Each half of a jointed vehicle has a frame with two lengthwise rails. This part ties them together, twice per frame.

- Rails: 30 mm square tube with corners rounded to 4 mm, 222 mm apart between their inner faces. Both ends are welded to them.
- The body's floor lies on top, level with the rails.
- The hardest-worked one carries a post, 70 mm off the middle, on which a steering actuator pulls lengthwise with 1500 N, 100 mm below this part's axis.
- Two upright webs, welded to one of its side faces 36 mm to each side of the middle, press on it with up to 870 N each, up or down.
- One design for all places.
- The welded frame is coated and baked.
- 200 a year.

The post twists this part with 1500 × 0.1 = 150 N m, and that settles the section. An open channel of 3 mm steel would see nearly 600 MPa. A closed tube of 30 × 30 × 3 mm sees 150 000 / (2 × 27² × 3) = 34 MPa, even if one end took it all. The webs push on its side face, 15 mm off its axis: that adds 2 × 870 × 0.015 = 26 N m, or 6 MPa.

Bending is mild. The actuator adds about 20 MPa and the webs 870 × 75 / 2480 = 26 MPa, well inside what S235 bears.

So it is stock square tube, sawn to 222 mm. It is as high as the rails, so the floor lies flat on both. The ends are square. Their upright walls butt against the rails' flat sides; top and bottom meet the rails' rounded corners, where the weld fills the groove. On top it is ground flush, to keep the floor flat.

Those welds close both ends. Air heated by welding or baking would have no way out, so a 5 mm hole goes through the middle, top and bottom. The lower opening also lets water drain.

CAD program (CadQuery, mm):

```python
"""Cross member."""

import cadquery as cq

RAIL = 30
RAIL_WALL = 3
RAIL_CORNER = 4
RAIL_Y = 126
VENT = 5


def make_box_tube(length, holes=()):
    """Lies along x from 0."""
    bore = (
        cq.Workplane("YZ")
        .rect(RAIL - 2 * RAIL_WALL, RAIL - 2 * RAIL_WALL)
        .extrude(length)
        .edges("|X")
        .fillet(RAIL_CORNER - RAIL_WALL)
    )
    tube = (
        cq.Workplane("YZ")
        .rect(RAIL, RAIL)
        .extrude(length)
        .edges("|X")
        .fillet(RAIL_CORNER)
        .cut(bore)
    )
    for x, d in holes:
        tube = tube.cut(cq.Workplane("XY").center(x, 0).circle(d / 2).extrude(RAIL, both=True))
    return tube


result = make_box_tube(2 * RAIL_Y - RAIL, ((RAIL_Y - RAIL / 2, VENT),))
```
